If a palletizing robot overruns its rotation, a dog under the turret must hit a replaceable blade on the base. Design the dog. The datum is the rotation axis, with z = 0 at the underside of the turret's rim.

- Rim: 14 mm thick iron. Four M8 threads at 198 mm radius, 6.5° and 19° either side of the dog's centre line; two 12 mm dowel holes, 10 mm deep in use, at 189 mm radius and ±13°.
- The blade's pads span 216 to 242 mm radius and z = −11 to −41 mm.
- Fixed parts: a neck of 164 mm radius inside, bosses on the base at z = −57 mm, the blade's root beyond 270 mm.
- Blow: 40 kN along the circle at 229 mm radius, from either side.
- The blade should yield, never the dog.
- One per robot, 150 robots a year.

Screws and dowels lie on an arc, so the body is an arc too, from 178 to 208 mm radius and 44 mm deep. A nose 34 mm wide reaches out to 241 mm and covers the pads' height. It clears the neck by 14 mm and the bosses by 13 mm.

The nose must outlast the blade. At its root, 40 kN x 22 mm on a section 36 mm high and 34 mm wide gives 127 MPa, comfortable for C45. Cutter radii of 11 mm ease the inner corners.

The dowels take the blow: 20 kN each directly, and 21 kN each from the 45 mm offset over their 85 mm spacing. Together that is 29 kN, or 257 MPa in shear, which hardened pins bear. The robot's parts list still has ISO 2338 pins here, which are soft and could shear: they must be changed for hardened ones of the same size, 12 x 24 mm, before the dog is fitted. Both holes are round and reamed in one set-up, because the blow runs along the line between them.

Milling from flat bar needs no tooling. The screw heads are sunk 8 mm. The nose's top lies 8 mm below the seat and has a blind 10 mm hole.

The part in build123d (millimetres):

```python
"""J1 dog. Hangs under the turret's rim, and meets the blade on the base."""

from math import cos, radians, sin, tan
from typing import NamedTuple
from build123d import *

CLEARANCE = {3: 3.4, 4: 4.5, 5: 5.5, 6: 6.6, 8: 9, 10: 11, 12: 13.5, 16: 17.5}
HEAD = {3: 5.5, 4: 7, 5: 8.5, 6: 10, 8: 13, 10: 16, 12: 18, 16: 24}
COUNTERSINK = 2.24              # ISO 10642: head across, in diameters


def polar(r, angle, about=(0, 0)):
    return about[0] + r * cos(radians(angle)), about[1] + r * sin(radians(angle))


def up(z, x=0, y=0):
    return Plane((x, y, z), (1, 0, 0), (0, 0, 1))


def down(z, x=0, y=0):
    return Plane((x, y, z), (1, 0, 0), (0, 0, -1))


SEAT_DOWEL = (12, 24)
DOG_SCREWS = [polar(198, 180 + a) for a in (-19, -6.5, 6.5, 19)]
DOG_DOWELS = [polar(189, 180 + a) for a in (-13, 13)]
DOG_R, DOG_ANGLE, DOG_H, DOG_NOSE, DOG_HOLE = (178, 208), 23.5, 44, (241, 17, 36), (227, 10, 12)


class Holes(NamedTuple):
    """Like holes that enter a face; the plane's Z points out of the metal."""
    plane: Plane
    spots: list
    d: float
    depth: float
    tap: int = 0
    thread: float = 0
    counterbore: tuple = ()
    countersink: float = 0
    point: float = 140
    ream: bool = False


def on(plane, spots):
    """Places given in the piece's X and Y, as a face that looks along -Z sees them."""
    return [(x, -y) for x, y in spots] if plane.z_dir.Z < -0.5 else spots


def clear(plane, spots, m, depth, sunk=0, countersunk=False):
    return Holes(plane, on(plane, spots), CLEARANCE[m], depth, counterbore=(HEAD[m] + 1.5, sunk) if sunk else (), countersink=COUNTERSINK * m * countersunk)


def reamed(plane, spots, d, depth):
    return Holes(plane, on(plane, spots), d, depth, ream=True)


def turned(profile):
    """A solid of revolution about Z from (radius, z) corners."""
    with BuildPart() as solid:
        with BuildSketch(Plane.XZ) as section:
            Polygon(*profile, align=None)
        revolve(section.sketch, Axis.Z)
    return solid.part


def drill(*patterns):
    for h in patterns:
        r, mouth = h.d / 2, []
        if h.tap:
            mouth = [(h.tap / 2, 0), (h.tap / 2, -h.thread)] + [(r, -h.thread)] * (h.thread < h.depth)
        elif h.counterbore:
            mouth = [(h.counterbore[0] / 2, 0), (h.counterbore[0] / 2, -h.counterbore[1]), (r, -h.counterbore[1])]
        elif h.countersink:
            mouth = [(h.countersink / 2, 0), (r, r - h.countersink / 2)]
        end = [] if h.tap and h.thread >= h.depth else [(r, -h.depth)]
        tool = turned([(0, 0), *(mouth or [(r, 0)]), *end, (0, -h.depth - r / tan(radians(h.point / 2)))])
        with Locations(*[h.plane.location * Pos(*spot) for spot in h.spots]):
            add(tool, mode=Mode.SUBTRACT)


def outline(corners, r=0):
    with BuildSketch() as shape:
        Polygon(*corners, align=None)
        if r:
            fillet(shape.vertices(), r)
    return shape.sketch


def patch(xs, ys, r):
    return outline([(xs[0], ys[0]), (xs[1], ys[0]), (xs[1], ys[1]), (xs[0], ys[1])], r)


def both(half):
    return -half, half


DOG_HOLES = dict(screws=clear(down(-DOG_H), DOG_SCREWS, 8, DOG_H, 8), dowels=reamed(up(0), DOG_DOWELS, SEAT_DOWEL[0], 15),
                 nose=Holes(up(DOG_NOSE[2] - DOG_H), [(-DOG_HOLE[0], 0)], *DOG_HOLE[1:]))
STOP_CORNER = 11                # left by the cutter


def dog_outline():
    with BuildSketch() as plan:
        Circle(DOG_R[1])
        Circle(DOG_R[0], mode=Mode.SUBTRACT)
        add(patch((-DOG_NOSE[0], 0), both(DOG_R[1] * sin(radians(DOG_ANGLE))), 0), mode=Mode.INTERSECT)
        add(patch((-DOG_NOSE[0], -DOG_R[0] - 10), both(DOG_NOSE[1]), 0))
        fillet(plan.vertices().filter_by(lambda v: abs(v.Y) < DOG_NOSE[1] + 1 and 5 - DOG_NOSE[0] < v.X < -DOG_R[0] - 15), STOP_CORNER)
    return plan.sketch


with BuildPart() as dog:
    extrude(dog_outline(), -DOG_H)
    with BuildSketch() as step:
        add(patch((-DOG_NOSE[0], -DOG_R[1] - 2), both(DOG_NOSE[1] + STOP_CORNER), 0))
    extrude(amount=DOG_NOSE[2] - DOG_H, mode=Mode.SUBTRACT)
    drill(*DOG_HOLES.values())

result = dog.part
```
